Each corner of a welded tube base needs a seat for a lifting eye. The two tubes are 50.8 mm wide, meet at 90° and have level tops. Taking the crossing of their centre lines as the datum, the eye's axis stands 64 mm in from both lines, in the open angle between the tubes. The eye is an M24 with a 36 mm shank and a collar 50 mm across. A nut, 36 mm across flats and 21.5 mm high, goes on from below. Allow for the whole 560 kg machine hanging from two of the four eyes: 2.75 kN each, straight up. The part becomes one with the base before coating. We need 120 a year.

A triangle of S235 plate laid over the corner reaches both tubes and puts the eye in the open angle, where the nut has room below. Its right angle sits on the crossing of the centre lines, so half of each tube's top is covered and there is a ledge to weld to. The sides are 193 mm long. That leaves 46 mm from the eye's axis to the sloping edge, enough for the 25 mm radius of the collar.

The plate is 15.88 mm thick, plasma-cut and tapped M24 right through. That gives about five turns of thread, and the nut below adds the rest. The eye pulls upward, so what holds the plate down is the weld along its edge on the tube's top, 64 mm from the eye's axis. If a strip only 100 mm wide on one side carried it all, the stress in the plate would be 2,750 x 64 / 4,200 = 42 MPa, against a yield point of 235 MPa. The weld couldn't bear that: 100 mm of fillet with a 3 mm throat would be bent open at 2,750 x 64 / 150 = 1,173 MPa. So both edges must be welded, out to their ends. The eye then hangs between two seams that only pull straight, 1,375 N each, centred 128 mm from the corner. On 100 mm of the same fillet that is 1,375 / 300 = 4.6 MPa.

The model, in build123d:

```python
"""Corner plate."""

from build123d import *

PLATE_T = 15.88
CORNER_LEG, EYE_IN = 193, 64
EYE_THREAD = 24
UP = (Align.CENTER, Align.CENTER, Align.MIN)
CUT = Mode.SUBTRACT
CORNER_OUTLINE = [(0, 0), (CORNER_LEG, 0), (0, CORNER_LEG)]


def disc(d, z0, z1, mode=Mode.ADD):
    with Locations((0, 0, z0)):
        Cylinder(d / 2, z1 - z0, align=UP, mode=mode)


def bore(d, z0, z1, at=((0, 0),)):
    with Locations(*at):
        disc(d, z0, z1, CUT)


with BuildPart() as plate:
    with BuildSketch():
        Polygon(*CORNER_OUTLINE, align=None)
    extrude(amount=PLATE_T)
    bore(EYE_THREAD, 0, PLATE_T, [(EYE_IN, EYE_IN)])

result = plate.part
```
